The last gear in the brush drive of a pool robot also carries the brush's shaft. It must turn at 1.5 times the speed of the gear that drives it. Positions run outward from that gear's inner face.

- Driving gear: 27 teeth, module 2, 20°, from 0 to 8 mm, its axis 45 mm away.
- Inner bearing: an 18.2 mm plastic bore from −5 to −0.3 mm.
- Outer bearing: a bore narrowing from 18.3 to 18.1 mm, from 8.3 to 19 mm.
- A hexagon shaft, 10 mm across flats, passes through and turns with it.
- A flat ring on the roller ends at −6.1 mm. The side brush starts at 20.4 mm and needs a face to sit against.
- Torque: 0.7 N m running, 4.5 N m in a jam; 70 rpm.
- Gritty pool water, no grease.
- 8,000 a year.

27 / 1.5 gives 18 teeth, and with module 2 that suits the 45 mm distance.

Gear and both journals are one acetal moulding, so no separate bearings sit in the grit. The journals are 18 mm thick at the gear and taper slightly outward, leaving a few tenths of play in the bores. Together with the 8 mm gear they make a length of 26.35 mm. The inner end stops 0.15 mm from the roller's ring, and the outer end is the seat for the side brush.

In a jam, the teeth carry 4.5 N m / 18 mm = 250 N. They have the root that a standard rack with a 0.76 mm tip radius cuts, and the full 3.14 mm of thickness at the pitch circle. With the form factor of 0.31 for such a tooth, they see 250 / (8 × 2 × 0.31) = 50 MPa, below acetal's 65 MPa. Thinned to 2.78 mm for backlash and sharp-cornered, they would be too weak: only 2.85 mm thick at the root, where the load near the tip, 4.3 mm up, would give 6 × 250 × 4.3 / (8 × 2.85²) = 99 MPa. The driving gear's teeth, themselves 0.36 mm thinner than standard, provide the backlash.

The hexagon is narrowest inside the gear, at 10.1 mm, and widens to both ends, so two mould pins can meet there. A groove beside the teeth avoids thick plastic.

The model, in FreeCAD:

```python
"""Pinion."""

import math
import FreeCAD as App
import Part
from FreeCAD import Vector

Z = Vector(0, 0, 1)
SIDES = (-1, 1)
TRACK_X = 218
MODULE = 2
RACK_TIP = 0.76  # the radius on the tip of the rack that cuts the teeth's roots
PINION_TEETH = 18
GEAR_Z = 59
GEAR_FACE = 8
HEX = 10
JOURNAL = 18
FLANGE_THICK = 2.5
ROLLER_LENGTH = 267
ROLLER_START = 1.4 - TRACK_X
ROLLER_END = ROLLER_START + ROLLER_LENGTH
BRUSH_Z = 79.4


def polar(r, angle, z=0):
    return Vector(r * math.cos(math.radians(angle)), r * math.sin(math.radians(angle)), z)


def slope(angle):
    return math.tan(math.radians(angle))


def peg(d, length, at, way, draft):
    """A round pin of diameter d at its root, which narrows by the draft."""
    return Part.makeCone(d / 2, d / 2 - length * slope(draft), length, at, way)


def regular(sides, flats, z):
    corners = [polar(flats / 2 / math.cos(math.pi / sides), 360 * (k + 0.5) / sides, z) for k in range(sides)]
    return Part.makePolygon(corners + corners[:1])


def drafted(sides, flats, start, end, draft):
    """A regular outline carried from one level to another, narrowing by the draft."""
    ends = [regular(sides, flats, start), regular(sides, flats - 2 * abs(end - start) * slope(draft), end)]
    return Part.makeLoft(ends, True, True)


def around(count):
    return [360 * k / count for k in range(count)]


def tooth_root(teeth):
    """Half of the gap's floor, as the rack's rounded tip cuts it: (radius, angle from the gap's middle), up to the involute."""
    pitch, deep = MODULE * teeth / 2, 1.25 * MODULE - RACK_TIP
    aside = math.pi * MODULE / 4 - deep * slope(20) - RACK_TIP / math.cos(math.radians(20))
    points = []
    for tilt in range(0, 71, 10):
        run, tip = deep * slope(tilt), polar(RACK_TIP, tilt)
        x, y = pitch - deep - tip.x, run + tip.y
        points.append((math.hypot(x, y), math.degrees(math.atan2(y, x) - (run - aside) / pitch)))
    return points


def gear_outline(teeth):
    """Involute teeth of 20 degrees and full thickness, on rounded roots; a tooth lies on X."""
    pitch = MODULE * teeth / 2
    base, tip = pitch * math.cos(math.radians(20)), pitch + MODULE

    def unwound(r):
        a = math.acos(min(base / r, 1))
        return math.degrees(math.tan(a) - a)

    def half(r):
        return math.degrees(math.pi * MODULE / 4 / pitch) + unwound(pitch) - unwound(r)

    foot, edges = [(r, 180 / teeth - a) for r, a in tooth_root(teeth)], []
    (root, corner), low = foot[0], foot[-1][0]
    for angle in around(teeth):
        # up one side of the tooth, over its tip and down the other side
        for way in SIDES:
            curve = Part.BSplineCurve()
            curve.interpolate([polar(r, angle + way * a) for r, a in foot[::-way]])
            flank = [polar(r, angle + way * half(r)) for r in (low, (low + tip) / 2, tip)[::-way]]
            edges += [curve.toShape(), Part.Arc(*flank).toShape()][::-way]
            if way < 0:
                edges.append(Part.makeLine(polar(tip, angle - half(tip)), polar(tip, angle + half(tip))))
        edges.append(Part.makeLine(polar(root, angle + corner), polar(root, angle + 360 / teeth - corner)))
    return Part.Face(Part.Wire(edges))


def gear_blank(teeth, hub):
    """A toothed rim on a web, cored from the outer side."""
    rim = MODULE * (teeth / 2 - 1.25) - 2.8
    floor, depth = Vector(0, 0, 3), GEAR_FACE - 3
    core = Part.makeCone(rim - 0.1, rim, depth, floor).cut(Part.makeCone(hub + 0.1, hub, depth, floor))
    return gear_outline(teeth).extrude(Z * GEAR_FACE).cut(core)


inner, outer = GEAR_Z - ROLLER_END - FLANGE_THICK - 0.15, BRUSH_Z - GEAR_Z - GEAR_FACE
gear = gear_blank(PINION_TEETH, JOURNAL / 2)
gear = gear.fuse(peg(JOURNAL, outer, Vector(0, 0, GEAR_FACE), Z, 0.55))
gear = gear.fuse(peg(JOURNAL, inner, Vector(0, 0, 0), Vector(0, 0, -1), 0.55)).removeSplitter()
for end in (-7, 22):
    gear = gear.cut(drafted(6, HEX + 0.1, 7, end, -0.55))

result = gear
Part.show(result)
```
